Three power devices on a monitor's main board need cooling by still air, and all three should use the same part.

- Heat: allow 3.5 W per device, with air inside the set at 60 °C. The device's case may reach 110 °C.
- Device: insulated, flat back up to 18 mm wide, top 26 mm above the board. One M3 × 8 screw passes through its 3 mm tab, 21 mm above the board.
- Board: two M3 × 8 screws come up through 1.6 mm laminate. They lie 12 mm to each side of the device's centreline and 3.5 mm behind its back face.
- Room: 46 mm wide, 24 mm deep behind the device, 60 mm high. Air rises from the board upward.
- The part must hold the device upright, so that its leads carry no load.
- Quantity: 90,000 a year.

At 90,000 a year, one constant section sawn to length is the cheap way to get fins. The part is an aluminium 6063-T6 extrusion, 40 mm wide, 18 mm deep and 45 mm high, with the fins upright so that air can rise between them.

A 4 mm base takes the device. The M3 × 8 screw passes the 3 mm tab, fills the tapped base and ends 1 mm beyond it, in the open middle gap.

Six fins, 1.5 mm thick, stand 14 mm behind the base. The surface is about 256 mm × 45 mm = 115 cm². At 8 W/m²K, 3.5 W raises it by 38 K, to 98 °C; the 12 K left must cover the joint to the device.

Two fins thicken at their roots into 6.4 mm round ports, in line with the board's screws. Each is drilled 11 mm deep and tapped M3 for 8 mm, so no separate feet are needed.

CAD program (FreeCAD, mm):

```python
"""Heat sink."""

import FreeCAD as App
import Part
from FreeCAD import Vector

SINK_W = 40
SINK_D = 18
SINK_H = 45
SINK_BASE = 4
SINK_FIN = 1.5
SINK_PORT = (12, 3.5)
DEVICE_HOLE = 21

port_x, port_y = SINK_PORT
ports = [Vector(-port_x, port_y, 0), Vector(port_x, port_y, 0)]
fins = [side * x for x in (4.5, port_x, (SINK_W - SINK_FIN) / 2) for side in (-1, 1)]

base = Part.makeBox(SINK_W, SINK_BASE, SINK_H, Vector(-SINK_W / 2, 0, 0))
sink = base.multiFuse(
    [Part.makeBox(SINK_FIN, SINK_D, SINK_H, Vector(x - SINK_FIN / 2, 0, 0)) for x in fins]
    + [Part.makeCylinder(3.2, SINK_H, port) for port in ports]
).removeSplitter()

fin_edges = [
    edge
    for edge in sink.Edges
    if edge.BoundBox.YMin > SINK_D - 0.01 and edge.BoundBox.ZLength > SINK_H / 2
]
sink = sink.makeFillet(0.6, fin_edges)

for port in ports:
    sink = sink.cut(Part.makeCylinder(1.5, 8, port))
    sink = sink.cut(Part.makeCylinder(1.25, 11, port))

device_hole = Part.makeCylinder(3 / 2, SINK_BASE, Vector(0, 0, DEVICE_HOLE), Vector(0, 1, 0))

result = sink.cut(device_hole)
Part.show(result)
```
